The fixed foot of a six-axis robot arm; 300 a year, for dusty halls. Datum: floor z = 0, vertical turning axis x = y = 0, cables enter from +x.

- Eight M16 floor anchors; plan within 750 × 650.
- Reducer output, 240 across, on a face at z 156: twelve M12 threads on a 190 circle from 15°, dowel 8 at (100, 0), grease way 6 at radius 100, 60°. Its turning case begins at z 164.
- Cable tube, pressed 64 × 24, on the axis below that face.
- A stop lever turns on a 32 pin at x 298, sunk 56 from z 174 and held by an M6 side screw; spring peg 6 at x 255. Stop the lever at ±45°: its head, 52 wide, hangs to z 178, 54 to 91 from the pin.
- Connector plate on x 338, centre z 97: M6 at ±45 and ±136 across, ±57 high.
- A 36 mm harness inside, on two M8 clamps.
- M4 earth screw inside the cable box, at x 235, y -108, z 100. Hole 8 for the turning axis's zero gauge, 8 deep, facing -y at y -195, z 134. The grease leaves at radius 195, 60°, z 144, behind an M10 × 1 plug.
- Loads: 7,840 N m overturning, 4,900 turning, 27 kN on the lever at z 217. A blow on the lever at full speed, 2 kJ, bends the pin 30°; pin and lever are then renewed.

The foot has to be stiff, hollow for the harness and open below for the reducer's screws. That suits a ductile-iron sand casting round one core, with 1.5° draft (1° on the cable box and the grease outlet's boss) and 3 mm to machine.

- A cone, 426 wide at the foot and 372 at the top, carries the overturning moment. Its wall is about 16 mm.
- The deck is 24 thick, from z 132 to 156. It takes the pressed tube over its full length, and the twelve M12 screws from below.
- The lever's 27 kN acts 43 above the pin's seat; less the pad's push back on the lever, that is about 1.1 kN m. A block of 52 × 60 therefore hangs inside the cable box down to z 110, tied to the box's front wall.
- A blow at full speed loads the block far more: 2,000 J over 30° (0.52 rad) is 3.8 kN m at the pin's seat, and 5.2 kN m at the middle of the tie, 23 lower. The lever is struck along y, so nearly all of that, 5.1 kN m, twists the tie. Its section of 60 × 38 would see about 450 MPa from bending and twisting together, if the box's roof and rear wall took none. The iron must therefore be of grade 500-7, which at this thickness yields at 300 MPa and breaks at 450. That leaves no margin at the tie's surface, but this iron gives before it breaks: once it yields right through, the section carries 5.9 kN m of twist (173 MPa in shear × 34,200 mm³). The block holds, but it may set a little: gauge the pin's bore whenever the pin is renewed.
- Two pads 19 high on the box end the lever's swing.
- The foot is relieved by 3 mm in a cross, so it stands on its four corners on an uneven floor. It is 30 thick at the anchors and 21 in the cross.

The part in CadQuery (millimetres):

```python
"""Base."""

from math import cos, radians, sin, tan
import cadquery as cq

DRAFT, STOCK = 1.5, 3  # on castings
LEAD = 0.8  # lead-in chamfer
EDGE = 0.4  # off the cut edges that a hand meets
METRIC = {4: (0.7, 3.3), 8: (1.25, 6.8)}  # pitch and core of the tapped holes
M12_CLEAR = 13.5
DRILL_POINT, JIG_POINT = 140, 118  # degrees, of carbide and of HSS drills
REAM_SPARE = 0.6  # drilled beyond a reamer's end
PLUG_PITCH = 1
PLUG_TAP = 9  # a grease way is tapped no deeper, so that its plug can't run through
ZERO_PIN = 8  # diameter and depth of the holes for the gauges that set the axes to zero


def polar(r, angle, centre=(0, 0)):
    return (centre[0] + r * cos(radians(angle)), centre[1] + r * sin(radians(angle)))


def circle_of(count, d, start=0):
    return [polar(d / 2, start + 360 * k / count) for k in range(count)]


def behind(face):
    """The face seen from the other side; x stays, so y turns round."""
    return cq.Plane(face.origin, face.xDir, -face.zDir)


def flipped(spots):
    return [(x, -y) for x, y in spots]


def level(z, x=0, y=0):
    return cq.Plane((x, y, z), (1, 0, 0), (0, 0, 1))


def radial(r, angle, z, centre=(0, 0)):
    """The face that looks away from an upright axis."""
    return cq.Plane((*polar(r, angle, centre), z), (0, 0, 1), (*polar(1, angle), 0))


DOWEL, SMALL_DOWEL, DOWEL_LENGTH = 8, 6, 20
J1_PORT_R, J1_PORT_ANGLE = 100, 60
J1_OUT, J1_OUT_PIN = 240, (100, 0)  # the reducer's output
J1_TAPS = circle_of(12, 190, 15)
J1_PORT = polar(J1_PORT_R, -J1_PORT_ANGLE)
PORT = 6
J1_SLEEVE = 65  # of the cable tube, 1 more than the pressed end's diameter
FOOT_LENGTH, FOOT_WIDTH, FOOT_SHIFT, FOOT_CORNER = 596, 532, 27, 85
FOOT_T, PAD_TOP, PAD = 24, 30, 95
FOOT_RELIEF, RELIEF_WIDTH, RELIEF_RIM, GATE_FLAT = 3, 220, 10, 1
ANCHOR, ANCHOR_SPOTS = 18, [(FOOT_SHIFT + i * x, j * y) for x, y in ((274, 193), (227, 243)) for i in (-1, 1) for j in (-1, 1)]  # M16 anchors
CONE_FOOT, CONE_TOP, CONE_BLEND, BASE_TOP, BASE_WALL = 426, 372, 20, 155, 16
DECK_UNDER, DRAIN, DRAIN_SPOTS = 132, 8, circle_of(4, 276, 45)
DECK_CAST = DECK_UNDER + 1  # the deck's underside round the screws' seat
NECK_WIDTH, NECK_TOP = 210, 148
BOX_FRONT, BOX_REAR, BOX_WIDTH, BOX_TOP, BOX_WALL = 222, 338, 318, 170, 13
BOX_WINDOW, BOX_SILL, BOX_LINTEL = 250, 48, 146
BOX_PAD, BOX_PAD_AT = (50, 24, 19), (284, 85)  # one on each side of the stop lever
PIVOT_AT, PIVOT_BOSS, PIVOT_TOP = (298, 0), 54, 174
PIVOT_BLOCK, PIVOT_BLOCK_UNDER, PIVOT_WEB_UNDER = (52, 60), 110, 132  # hangs in the box and holds the pin
PIN_D = 32
PIN_DEPTH = 56
PIN_GROOVE_AT = -46
PIN_SCREW = 6
PEG = SMALL_DOWEL
PEG_IN = 12
BASE_PEG_AT = (-43, 0)
OUTLET_R, OUTLET_HEIGHT = 195, 144  # of the reducer's grease
MARK_BOSS, MARK_HEIGHT = 22, 134
COLLAR, COLLAR_TOP = 328, 161
J1_OUTPUT = 156
BOX_FACE = cq.Plane((BOX_REAR, 0, (BOX_SILL + BOX_LINTEL) / 2), (0, 1, 0), (1, 0, 0))
PLATE_SPOTS = [(x, y) for x in (-136, -45, 45, 136) for y in (-57, 57)]
CLAMP_STUD = 9
BASE_CLAMP = cq.Plane((-90, 0, DECK_UNDER), (0, -1, 0), (0, 0, -1))  # round the harness, on a stud M8
BASE_GUIDE = cq.Plane((10, -140, DECK_CAST), (1, 0, 0), (0, 0, -1))  # keeps the harness off the floor, and lets it turn and slide
BASE_EARTH = cq.Plane((BOX_FRONT + BOX_WALL, -108, 100), (0, 1, 0), (1, 0, 0))


def panel(length, width, radius=0, at=(0, 0), turn=0):
    """A rectangle with round corners."""
    sketch = cq.Sketch().push([at]).rect(length, width, turn).reset()
    return sketch.vertices().fillet(radius).reset() if radius else sketch


def prism(sketch, start, end, on=level(0), draft=0):
    """The sketch drawn out from one level of a plane up to another; with draft it narrows on the way."""
    return cq.Workplane(on).workplane(offset=start).placeSketch(sketch).extrude(end - start, taper=draft)


def turned(*profile):
    """A body of revolution about z through (diameter, z), or (diameter, z, radius) where it is rounded."""
    points = [(corner[0] / 2, corner[1]) for corner in profile]
    sketch = cq.Sketch().polygon([*points, points[0]])
    for d, z, radius in (corner for corner in profile if len(corner) == 3):
        sketch = sketch.vertices(cq.selectors.NearestToPointSelector((d / 2, z, 0))).fillet(radius).reset()
    return cq.Workplane("XZ").placeSketch(sketch).revolve(360, (0, 0, 0), (0, 1, 0))


def borders(part, z):
    """The outer edges of the faces that a part has at a level."""
    return [edge for face in part.faces("|Z").vals() if abs(face.Center().z - z) < 0.01 for edge in face.outerWire().Edges()]


def facing(face, d, height):
    """All that stands on the face within d."""
    return cq.Workplane(face).circle(d / 2).extrude(height)


def seat(face, *steps):
    """A stepped bore in a level face; steps: (diameter, depth) from the mouth inward."""
    profile, top = [(0, 0)], 0
    for d, depth in steps:
        profile += [(d + 2 * LEAD, -top), (d, -top - LEAD), (d, -depth)]
        top = depth
    return turned(*profile, (0, -top)).translate(face.origin)


def bits(face, spots, *profile):
    """The solids that a set of holes takes away."""
    tool = turned((0, STOCK), *profile).val()
    return cq.Workplane(face).pushPoints(spots).eachpoint(lambda spot: tool.moved(spot), True)


def point(d, angle=DRILL_POINT):
    """The length of a drill's point."""
    return d / 2 / tan(radians(angle / 2))


def plain(face, spots, d, depth, edge=0):
    mouth = [(d + 2 * edge, STOCK), (d + 2 * edge, 0), (d, -edge)] if edge else [(d, STOCK)]
    return bits(face, spots, *mouth, (d, -depth), (0, -depth))


def tapped(face, m, depth):
    pitch, core = METRIC[m]
    floor = -depth - 3 * pitch
    return bits(face, [(0, 0)], (m, STOCK), (m, -depth), (core, -depth), (core, floor), (0, floor - point(core)))


def reamed(face, spot, d, depth, angle=DRILL_POINT):
    core, floor = d - 0.2, -depth - REAM_SPARE
    return bits(face, [spot], (d, STOCK), (d, -depth), (core, -depth), (core, floor), (0, floor - point(core, angle)))


def grease_way(face, m, depth):
    core = m - PLUG_PITCH
    return bits(face, [(0, 0)], (m, STOCK), (m, -PLUG_TAP), (core, -PLUG_TAP), (core, -depth), (0, -depth - point(core, JIG_POINT)))


PIVOT = level(PIVOT_TOP, *PIVOT_AT)
BASE_PEG = level(BOX_TOP, PIVOT_AT[0] + BASE_PEG_AT[0])
PIN_SCREW_FACE = radial(PIVOT_BLOCK[0] / 2, 0, PIVOT_TOP + PIN_GROOVE_AT, PIVOT_AT)
J1_OUTLET = radial(OUTLET_R, J1_PORT_ANGLE, OUTLET_HEIGHT)


def base_skin():
    foot = panel(FOOT_LENGTH, FOOT_WIDTH, FOOT_CORNER, (FOOT_SHIFT, 0))
    sole = panel(FOOT_LENGTH - 2 * RELIEF_RIM, FOOT_WIDTH - 2 * RELIEF_RIM, FOOT_CORNER - RELIEF_RIM, (FOOT_SHIFT, 0))
    skin = prism(foot, FOOT_RELIEF, PAD_TOP, draft=DRAFT)
    skin = skin.union(prism(sole, 0, FOOT_RELIEF + STOCK, behind(level(FOOT_RELIEF)), draft=5))
    for size in ((FOOT_LENGTH + 40, FOOT_WIDTH - 2 * PAD), (FOOT_LENGTH - 2 * PAD, FOOT_WIDTH + 40)):  # leaves the four anchor pads
        skin = skin.cut(prism(panel(*size, at=(FOOT_SHIFT, 0)), 0, PAD_TOP + 1 - FOOT_T, behind(level(PAD_TOP + 1)), draft=15))
    for size in ((FOOT_LENGTH + 40, RELIEF_WIDTH), (RELIEF_WIDTH, FOOT_WIDTH + 40)):  # so that it stands on its corners
        skin = skin.cut(prism(panel(*size, at=(FOOT_SHIFT, 0)), -STOCK - 1, FOOT_RELIEF, draft=15))
    skin = skin.union(turned(
        (0, FOOT_T - 4), (CONE_FOOT + 2 * CONE_BLEND, FOOT_T - 4), (CONE_FOOT + 2 * CONE_BLEND, FOOT_T),
        (CONE_FOOT, FOOT_T, CONE_BLEND), (CONE_TOP, BASE_TOP, 5), (COLLAR, BASE_TOP),
        (COLLAR - 1, COLLAR_TOP + STOCK), (J1_OUT - 2 * STOCK, COLLAR_TOP + STOCK),
        (J1_OUT - 2 * STOCK - 1, J1_OUTPUT + STOCK), (0, J1_OUTPUT + STOCK)))
    neck = prism(panel(100, NECK_WIDTH, at=(BOX_FRONT - 38, 0)), FOOT_T - 4, NECK_TOP, draft=DRAFT)
    skin = skin.union(neck.faces(">Z").edges("|X").fillet(5))
    box_length = BOX_REAR + 6 - BOX_FRONT
    box = prism(panel(box_length, BOX_WIDTH + 4, 9, (BOX_FRONT - 1 + box_length / 2, 0)), FOOT_RELIEF, BOX_TOP, draft=1)
    skin = skin.union(box.faces(">Z").edges().fillet(5))
    for spot in (BOX_PAD_AT, *flipped([BOX_PAD_AT])):  # end the stop lever's swing
        pad = prism(panel(*BOX_PAD[:2], 5, spot), BOX_TOP - 2, BOX_TOP + BOX_PAD[2], draft=DRAFT)
        skin = skin.union(pad.faces(">Z").edges().fillet(2))
    boss = cq.Workplane(level(BOX_TOP - 2, *PIVOT_AT)).circle(PIVOT_BOSS / 2).extrude(PIVOT_TOP + STOCK - BOX_TOP + 2, taper=DRAFT)
    outlet = panel(30, MARK_BOSS, 3, polar(OUTLET_R - 15, J1_PORT_ANGLE), J1_PORT_ANGLE)
    mark = panel(MARK_BOSS, 30, 3, (0, -CONE_TOP / 2 + 5.5))
    return (
        skin.union(boss)
        .union(prism(outlet, OUTLET_HEIGHT - 40, BASE_TOP - 1, draft=1))  # grease outlet
        .union(prism(mark, MARK_HEIGHT - 24, MARK_HEIGHT + 11, draft=DRAFT))  # zero mark
    )


def base_room():
    """What the core leaves: the hollow cone, the way to the box, and the box with its window."""
    inner_foot, inner_top = CONE_FOOT - 2 * BASE_WALL, CONE_TOP - 2 * BASE_WALL + 8
    hollow = turned(
        (0, -STOCK - 1), (inner_foot, -STOCK - 1), (inner_foot, FOOT_T), (inner_top, DECK_CAST, 10),
        (224, DECK_CAST), (216, DECK_UNDER - STOCK), (J1_SLEEVE - 6, DECK_UNDER - STOCK),
        (J1_SLEEVE - 9, COLLAR_TOP + 25), (0, COLLAR_TOP + 25))
    way = panel(NECK_WIDTH - 2 * BASE_WALL - 4, 100, 12, (0, -19))
    box = panel(BOX_WIDTH - 2 * BOX_WALL, BOX_TOP - BOX_WALL - FOOT_T, 8, (0, (BOX_TOP - BOX_WALL + FOOT_T) / 2 - BOX_FACE.origin.z))
    window = panel(BOX_WINDOW, BOX_LINTEL - BOX_SILL, 12)
    block = panel(*PIVOT_BLOCK, 8, PIVOT_AT)
    web = panel(PIVOT_AT[0] - BOX_FRONT, PIVOT_BLOCK[1], at=((PIVOT_AT[0] + BOX_FRONT) / 2, 0))
    return (
        hollow
        .union(prism(way, 140 - BOX_REAR, BOX_FRONT + BOX_WALL + 5 - BOX_REAR, BOX_FACE))
        .union(prism(box, BOX_FRONT + BOX_WALL - BOX_REAR, -BOX_WALL - 1, BOX_FACE))
        .union(prism(window, -BOX_WALL - 2, 6, BOX_FACE))
        .cut(prism(block, PIVOT_BLOCK_UNDER, BOX_TOP))
        .cut(prism(web, PIVOT_WEB_UNDER, BOX_TOP))  # ties it to the front wall
    )


base = (
    base_skin()
    .cut(base_room())
    .cut(prism(panel(2 * FOOT_LENGTH, 2 * FOOT_WIDTH), -2 * STOCK, 0))
    .cut(prism(panel(FOOT_WIDTH, 200, at=(0, 100 - BOX_FACE.origin.z)), 0, 10, BOX_FACE))
    .cut(cq.Workplane().center(FOOT_SHIFT - FOOT_LENGTH / 2 + GATE_FLAT - 10, 0).slot2D(80, 20, 90).extrude(PAD_TOP))
)

BASE_CUTS = [
    # top
    facing(level(COLLAR_TOP), COLLAR + 4, STOCK + 1),
    seat(level(COLLAR_TOP), (J1_OUT, COLLAR_TOP - J1_OUTPUT), (J1_SLEEVE - 1, COLLAR_TOP - DECK_UNDER + 1)),
    plain(level(J1_OUTPUT), J1_TAPS, M12_CLEAR, J1_OUTPUT - DECK_UNDER + 1),
    reamed(level(J1_OUTPUT), J1_OUT_PIN, DOWEL, DOWEL_LENGTH / 2),
    plain(level(J1_OUTPUT), flipped([J1_PORT]), PORT, J1_OUTPUT - OUTLET_HEIGHT),
    facing(PIVOT, PIVOT_BOSS + 4, STOCK + 1),
    seat(PIVOT, (PIN_D, PIN_DEPTH)),
    reamed(BASE_PEG, (0, 0), PEG, PEG_IN),
    # under
    facing(behind(level(DECK_UNDER)), 226, STOCK + 1),
    # foot
    plain(level(PAD_TOP), ANCHOR_SPOTS, ANCHOR, PAD_TOP + STOCK + 1, edge=EDGE),
    plain(level(COLLAR_TOP + STOCK), DRAIN_SPOTS, DRAIN, COLLAR_TOP + STOCK - DECK_UNDER + 2),
    # rear
    plain(BOX_FACE, PLATE_SPOTS, 6, 15),
    tapped(BASE_EARTH, 4, 7.5),
    plain(PIN_SCREW_FACE, [(0, 0)], PIN_SCREW, (PIVOT_BLOCK[0] - PIN_D) / 2 + 1),
    # side
    reamed(radial(CONE_TOP / 2 + 9, -90, MARK_HEIGHT), (0, 0), ZERO_PIN, ZERO_PIN, JIG_POINT),
    tapped(BASE_CLAMP, 8, CLAMP_STUD + 2),
    tapped(BASE_GUIDE, 8, CLAMP_STUD + 2),
    grease_way(J1_OUTLET, 10, OUTLET_R - J1_PORT_R + PORT / 2 + 1),
]
for tool in BASE_CUTS:
    base = base.cut(tool)

sill = base.faces(">X").edges("<Z").vals()
result = base.newObject([*borders(base, COLLAR_TOP), *borders(base, PIVOT_TOP), *sill]).chamfer(EDGE)
```
